- Ties one flank of a drone's thin lower body shell to a cross frame.
- Datum: middle of the body's rear end at the seam; x toward this flank, y aft, z up.
- The frame is a 2 mm plate with its front face at y −272. Its edge lies 1.2 mm inside the shell's outer face.
- The shell is 1 mm thick and curved both ways. Its half width at the seam is 206 mm at y −258 and 194 mm at y −340.
- Three 2.9 × 9.5 mm tapping screws come in from outside, square to the shell, at (y, z) −290, −20; −338, −28; −286, −60.
- Load: the shell with its sensors weighs about 0.5 kg. At 2.2 g that is 11 N, half of it on this side.
- Quantity: 100 a year.

The load is only 5 to 6 N; the difficulty is the shape. The piece must lie against a doubly curved flank and give three screws a thread, each at its own angle. Printed PA12 does this without a tool.

I make it a patch of the shell's own form, 76 mm long, 60 mm high and 2.8 mm thick. It starts 1.2 mm below the outer face, so it clears the 1 mm shell by 0.2 mm.

Its rear edge is glued to the frame's front face. That joint is 60 × 2.8 mm, or 168 mm², and sees about 0.03 MPa in shear. The screws sit on average 33 mm ahead of it, so 5.5 N also bends it with 180 N·mm. Its section modulus is 2.8 × 60² / 6 = 1680 mm³, which makes 0.11 MPa at its upper and lower ends, still little for a structural glue.

The patch alone is too thin for the screws. Behind each one stands an 8 mm boss that ends 10.2 mm below the shell's outer face, so the 9.5 mm screw stays inside it. The pilot holes are 2.3 mm.

The part in CadQuery (millimetres):

```python
"""Right cleat."""

import math
import cadquery as cq

PILOT = 2.3  # for 2.9 tapping screws in nylon
BOND = 0.15  # glue line
HULL_WALL = 1
HULL_ROWS = [  # y, half width, height, depth, taper of the upper and the lower half
    (-654, 28, 7, 6, 0.25, 0.25), (-650, 44, 19, 15, 0.28, 0.28), (-636, 61, 42, 32, 0.3, 0.3), (-608, 84, 72, 54, 0.3, 0.3),
    (-560, 114, 110, 82, 0.29, 0.26), (-498, 144, 151, 112, 0.26, 0.2), (-420, 173, 194, 143, 0.22, 0.15), (-340, 194, 227, 167, 0.18, 0.11),
    (-258, 206, 250, 180, 0.15, 0.11), (-175, 210, 261, 182, 0.14, 0.11), (-88, 207, 263, 182, 0.14, 0.11), (0, 200, 260, 180, 0.14, 0.11)]
HULL_FULLNESS = {1: 3.7, -1: 5.2}
LINING = HULL_WALL + 0.2  # what is bonded inside a shell lies this deep
CLEAT_SCREWS, CLEAT_Y, CLEAT_Z, CLEAT_L, CLEAT_H = ((-290, -20), (-338, -28), (-286, -60)), -310, -40, 76, 60
LEG_FOOT = (254, -259, -322)  # foot of a landing skid; only its x is used here, as a length that reaches past the shell


def closed_spline(points):
    spline = cq.Edge.makeSpline(points, parameters=[float(k) for k in range(len(points))])
    return cq.Wire.assembleEdges([spline, cq.Edge.makeLine(points[-1], points[0])])


def arch(half, high, fullness, taper, steps=20):
    """Half a section, from +x over the crown to -x. Fullness 2 is an ellipse, 6 nearly square; taper draws the crown in."""
    points = []
    for k in range(steps + 1):
        c, s = math.cos(k * math.pi / steps), math.sin(k * math.pi / steps)
        reach = (abs(c) ** fullness + abs(s) ** fullness) ** (-1 / fullness)
        points.append((half * reach * c * (1 - taper * (reach * s) ** 2 - 0.02 * reach * s), high * reach * s))
    return points


def hull(side, inset=0):
    """The upper (1) or lower (-1) half of the body as a solid, set in from its outer face."""
    length, width, height = -HULL_ROWS[0][0], max(row[1] for row in HULL_ROWS), max(row[2 if side > 0 else 3] for row in HULL_ROWS)
    sections = []
    for y, half, up, down, taper_up, taper_down in HULL_ROWS:
        high, taper = (up, taper_up) if side > 0 else (-down, taper_down)
        outline = arch(half * (1 - inset / width), high * (1 - inset / height), HULL_FULLNESS[side], taper)
        sections.append(closed_spline([cq.Vector(x, y * (1 - inset / length), z) for x, z in outline]))
    return cq.Solid.makeLoft(sections)


def cleat_places():
    """Where the three screws of the right cleat sit, square to the lower shell."""
    shell = hull(-1)
    outside, places = max(shell.Faces(), key=lambda f: f.Area()), []
    for y, z in CLEAT_SCREWS:
        line = cq.Edge.makeLine(cq.Vector(0, y, z), cq.Vector(LEG_FOOT[0], y, z))
        point = max((v.Center() for v in line.intersect(shell).Vertices()), key=lambda p: p.x)
        places.append(cq.Plane(origin=point, normal=outside.normalAt(point)))
    return places


def make_right_cleat():
    """Ties the lower shell to the cross frame."""
    cleat = (
        cq.Workplane("YZ")
        .center(CLEAT_Y - BOND, CLEAT_Z)
        .rect(CLEAT_L, CLEAT_H)
        .extrude(LEG_FOOT[0])
        .intersect(cq.Workplane(obj=hull(-1, LINING)))
        .cut(cq.Workplane(obj=hull(-1, LINING + 2.8)))
    )
    screws = [cq.Workplane(place).workplane(offset=-LINING - 1) for place in cleat_places()]
    for screw in screws:
        cleat = cleat.union(screw.circle(4).extrude(-8))
    for screw in screws:
        cleat = cleat.cut(screw.circle(PILOT / 2).extrude(18 / 2, both=True))
    return cleat


result = make_right_cleat()
```
